- Thumb-worked catch that locks pruning shears shut against their spring.
- Datum: its screw's axis and the seat below it; x toward the handle's end, y toward the palm (mm).
- It turns on a 5.2 shoulder, 2.2 long, which also holds a wave washer that needs 0.7.
- It engages a plate that reaches from 0.5 below the seat to 1.5 above it. The plate's notch is an arc of radius 13.55 about the screw, from 176° to 193°.
- The spring pushes the notch against it with about 180 N, straight toward the screw.
- To unlock, it swings 63° anticlockwise, until it meets a ridge whose corner is near (-1.9, -13).
- From 9 out, the soft grip rises to 0.5 above the seat; the thumb works from there.
- Rain, gloves, 50,000 a year.

The load runs straight from notch to screw, so a flat strip can carry it: 180 N on a nose 5.6 mm wide and 1.5 mm thick is about 21 MPa. The latch is therefore stamped from 1.5 mm C45 in a progressive die, hardened and nickel-plated. That thickness also leaves the washer its 0.7 mm.

The nose ends in an arc of 13.65 mm about the hole. It matches the notch, so the spring's push has no lever to turn the latch out. The extra 0.1 mm makes up for the play of the 5.4 mm hole on its shoulder.

Behind the eye the sheet bends up by 21 degrees, which lifts the tail over the grip. A tab 17 mm long is bent upright from it and gives a gloved thumb something to push either way. The hole keeps 3 mm, two thicknesses, from the first bend, so bending does not pull it oval.

The part in CadQuery (millimetres):

```python
"""Latch, drawn about its screw, with the seat at z = 0. Shut, it lies turned 4 degrees clockwise from this on the handle."""

from math import cos, radians, sin, sqrt
import cadquery as cq

LATCH_T, BEND_R = 1.5, 2.25
EYE_R, NOSE_R, TAIL_TOP = 5.6, 13.65, 2.6
RAMP_X, RAMP_ANGLE = 5.7, 21  # the ramp lifts the tail over the grip
TAB_AT, TAB_ANGLE, TAB_ROOT, TAB_L = (3.9, -0.4), 32, 10, 17
TAB_H = 3.5
RAMP = [(0, -EYE_R, 0), (2, -5.2, 2), (4, -4.1, 0.7), (1.8, -0.6, 0.9), (3.4, 0.4, 0.9)]  # bend relief
RAMP_BACK = [(11.9, 5.7, 0.6), (0, TAIL_TOP, 0)]
LATCH_HOLE = 5.4


def polar(radius, angle, centre=(0, 0)):
    return centre[0] + radius * cos(radians(angle)), centre[1] + radius * sin(radians(angle))


def profile(points):
    """The face inside an outline."""
    ring = [*points, points[0]]
    outline = cq.Workplane("XY").moveTo(*points[0][:2])
    for k, (a, b) in enumerate(zip(ring, ring[1:])):
        if len(b) == 2:
            outline = outline.threePointArc(b, ring[k + 2][:2])
        elif len(a) == 3:
            outline = outline.lineTo(*b[:2])
    face = cq.Face.makeFromWires(outline.wire().val())
    for x, y, radius in (p for p in points if len(p) == 3 and p[2]):
        corner = min(face.Vertices(), key=lambda v: (v.Center() - cq.Vector(x, y, 0)).Length)
        face = face.fillet2D(radius, [corner])
    return face


def latch_faces():
    """The latch's three flats: eye and nose, drawn about the hole; ramp and thumb tab, each drawn from its own bend."""
    eye = profile([(-sqrt(NOSE_R ** 2 - EYE_R ** 2), -EYE_R, 0.5), (RAMP_X, -EYE_R, 0), (RAMP_X, TAIL_TOP, 0),
                   (sqrt(EYE_R ** 2 - TAIL_TOP ** 2), TAIL_TOP, 0.4), (0, EYE_R), (-EYE_R, 0, 0.8), (-NOSE_R, 0, 0.4),
                   polar(NOSE_R, 190)])
    ramp = profile([*RAMP, (*TAB_AT, 0), (*polar(TAB_ROOT, TAB_ANGLE, TAB_AT), 0), *RAMP_BACK])
    tab = profile([(0, 0, 0), (0, -LATCH_T, 0.7), (TAB_L / 2, -TAB_H, 8), (TAB_L, -TAB_H, 2), (TAB_L, 0, 1.2)])
    return eye, ramp, tab


def plate(face, place):
    """A flat of sheet thickness, set in its place."""
    solid = cq.Solid.extrudeLinear(face, cq.Vector(0, 0, LATCH_T))
    return cq.Workplane(obj=solid.moved(place))


def bend(length, angle, root):
    """A bend that starts along the x axis of its root."""
    solid = (
        cq.Workplane("XZ")
        .rect(length, LATCH_T, centered=False)
        .revolve(angle, (0, outer, 0), (-1, outer, 0))
        .val()
    )
    return cq.Workplane(obj=solid.moved(root))


def turn(axis, angle):
    return cq.Location((0, 0, 0), axis, angle)


eye, ramp, tab = latch_faces()
outer = BEND_R + LATCH_T
ramp_root = cq.Location((RAMP_X, -EYE_R, 0)) * turn((0, 0, 1), 90)
on_ramp = cq.Location((RAMP_X, 0, outer)) * turn((0, 1, 0), -RAMP_ANGLE) * cq.Location((0, 0, -outer))
tab_root = on_ramp * cq.Location((*TAB_AT, 0)) * turn((0, 0, 1), TAB_ANGLE)
on_tab = tab_root * cq.Location((0, -outer, outer)) * turn((1, 0, 0), -90)

result = (
    plate(eye, cq.Location((0, 0, 0)))
    .union(bend(EYE_R + TAIL_TOP, RAMP_ANGLE, ramp_root))
    .union(plate(ramp, on_ramp))
    .union(bend(TAB_ROOT, 90, tab_root))
    .union(plate(tab, on_tab))
    .cut(cq.Workplane("XY").circle(LATCH_HOLE / 2).extrude(LATCH_T))
)
```
